This is the hollow first segment of a prosthetic finger, between the knuckle piece and the sleeve that carries the middle joint. The workshop needs 48 a year.

Measure from the knuckle pivot: x across, y backward, z toward the tip.
- Knuckle piece: 11.8 mm wide round a 2.5 mm cross pin at z 6.6; a seat for the tube at z 9.5; above it a half-round plug, 12 mm across, up to z 18 on the front side.
- Sleeve: begins at z 21, with a socket 14.4 mm across and 4.2 mm deep, 16.4 mm outside, and a key 2.9 mm wide at the front that sets its angle.
- A link and a return spring run up inside, within x -3.3 to 3.3. They reach y 7 at z 9.5 and come inward further up. The spring hooks on a 2 mm pin along x at (y 3, z 22.8).
- Loads: 10 N sideways at the fingertip, 84 mm from the pivot. In overload the link presses the segment lengthwise with about 230 N.

A tube leaves the middle free for link and spring. I make it 16 mm outside with a 12.2 mm bore, a wall of 1.9 mm, in solid PETG. It is printed lying on its side: the layers then run along the two ears, which would otherwise snap off at a layer.

The ears have a 2.9 mm radius round the cross pin, with 2.6 mm holes drilled in line. Between them the rim stands on the knuckle's seat at z 9.5, so lengthwise load doesn't go through the pin alone.

Link and spring reach past the bore near the knuckle, so the back is slotted 8.6 mm wide up to z 20. The front stays whole, where the plug bears.

The upper end steps down to a 14.2 mm spigot, 4 mm long, with a 3 mm slot for the sleeve's key. The spigot's wall is only 1 mm, so a boss inside it gives the spring's pin more length to hold in.

CAD program (build123d, mm):

```python
"""Finger tube."""

from build123d import *

BORE_PLAY = 0.1  # the ears' drilled holes over the cross pin
DOWEL_D = 2
CROSS_PIN_Z = 6.6
CROSS_PIN_D = 2.5
TUBE_D, TUBE_BORE, TUBE_Z, EAR_R = 16, 12.2, (9.5, 21), 2.9
SPIGOT_D, SPIGOT_L, SPIGOT_KEY, TUBE_SLOT_W, TUBE_SLOT_Z = 14.2, 4, 3, 8.6, 20
SPRING_PIN = (3, 22.8)
SPRING_BOSS_X = 3.5
BASE = (Align.CENTER, Align.CENTER, Align.MIN)


def facing(point, way):
    """The place at point whose z axis looks along way."""
    return Location(Plane(point, z_dir=way))


def hole(start, way, d, depth, **more):
    return {"at": tuple(start), "along": tuple(way), "d": d, "depth": depth, **more}


def cross_hole(y, z, d, width, **more):
    return hole((width / 2, y, z), (-1, 0, 0), d, width, **more)


def drill(holes):
    for h in holes:
        with Locations(facing(h["at"], h["along"])):
            Cylinder(h["d"] / 2, h["depth"], align=BASE, mode=Mode.SUBTRACT)


def outline(*points, mode=Mode.ADD):
    Polygon(*(points if sum(a[0] * b[1] - a[1] * b[0] for a, b in zip(points, points[1:] + points[:1])) > 0 else points[::-1]), align=None, mode=mode)


def span(x0, x1, y0, y1, mode=Mode.ADD):
    with Locations(((x0 + x1) / 2, (y0 + y1) / 2)):
        Rectangle(abs(x1 - x0), abs(y1 - y0), mode=mode)


def block(x0, x1, y0, y1, z0, z1, mode=Mode.ADD):
    with Locations(((x0 + x1) / 2, (y0 + y1) / 2, (z0 + z1) / 2)):
        Box(abs(x1 - x0), abs(y1 - y0), abs(z1 - z0), mode=mode)


TUBE_HOLES = [
    cross_hole(0, CROSS_PIN_Z, CROSS_PIN_D + BORE_PLAY, TUBE_D),
    hole((SPIGOT_D / 2, *SPRING_PIN), (-1, 0, 0), DOWEL_D, SPIGOT_D / 2 - SPRING_BOSS_X),
]

top = TUBE_Z[1] + SPIGOT_L
with BuildPart() as tube:
    with BuildSketch(Plane.XZ):
        outline((TUBE_BORE / 2, CROSS_PIN_Z - EAR_R), (TUBE_D / 2, CROSS_PIN_Z - EAR_R), (TUBE_D / 2, TUBE_Z[1]), (SPIGOT_D / 2, TUBE_Z[1]),
                (SPIGOT_D / 2, top - 0.2), (SPIGOT_D / 2 - 0.2, top), (TUBE_BORE / 2, top))
    revolve(axis=Axis.Z)
    with BuildSketch(Plane.YZ):  # leaves the two ears
        span(-TUBE_D, TUBE_D, 0, TUBE_Z[0])
        span(-EAR_R, EAR_R, CROSS_PIN_Z, TUBE_Z[0], Mode.SUBTRACT)
        with Locations((0, CROSS_PIN_Z)):
            Circle(EAR_R, mode=Mode.SUBTRACT)
    extrude(amount=TUBE_D, both=True, mode=Mode.SUBTRACT)
    block(-TUBE_BORE / 2, TUBE_BORE / 2, -TUBE_D, TUBE_D, 0, TUBE_Z[0], Mode.SUBTRACT)
    with BuildSketch(Plane.XZ) as slot:  # room for link and spring
        span(-TUBE_SLOT_W / 2, TUBE_SLOT_W / 2, 0, TUBE_SLOT_Z)
        fillet(slot.vertices().group_by(Axis.Y)[-1], 1)
    extrude(amount=-TUBE_D, mode=Mode.SUBTRACT)
    block(-TUBE_D, TUBE_D, TUBE_BORE / 2 + 0.1, TUBE_D, 0, TUBE_SLOT_Z - 1, Mode.SUBTRACT)  # blunts the slot's edges
    with BuildSketch(Plane.XY.offset(top)):  # boss for the spring's pin
        Circle(SPIGOT_D / 2 - 0.2)
        span(SPRING_BOSS_X, TUBE_D, SPRING_PIN[0] - 2.4, TUBE_D, Mode.INTERSECT)
    extrude(amount=-2 * (top - SPRING_PIN[1]))
    block(-SPIGOT_KEY / 2, SPIGOT_KEY / 2, -TUBE_D, 0, TUBE_Z[1], top, Mode.SUBTRACT)  # the sleeve's key sets the middle joint parallel to the knuckle
    drill(TUBE_HOLES)

result = tube.part
```
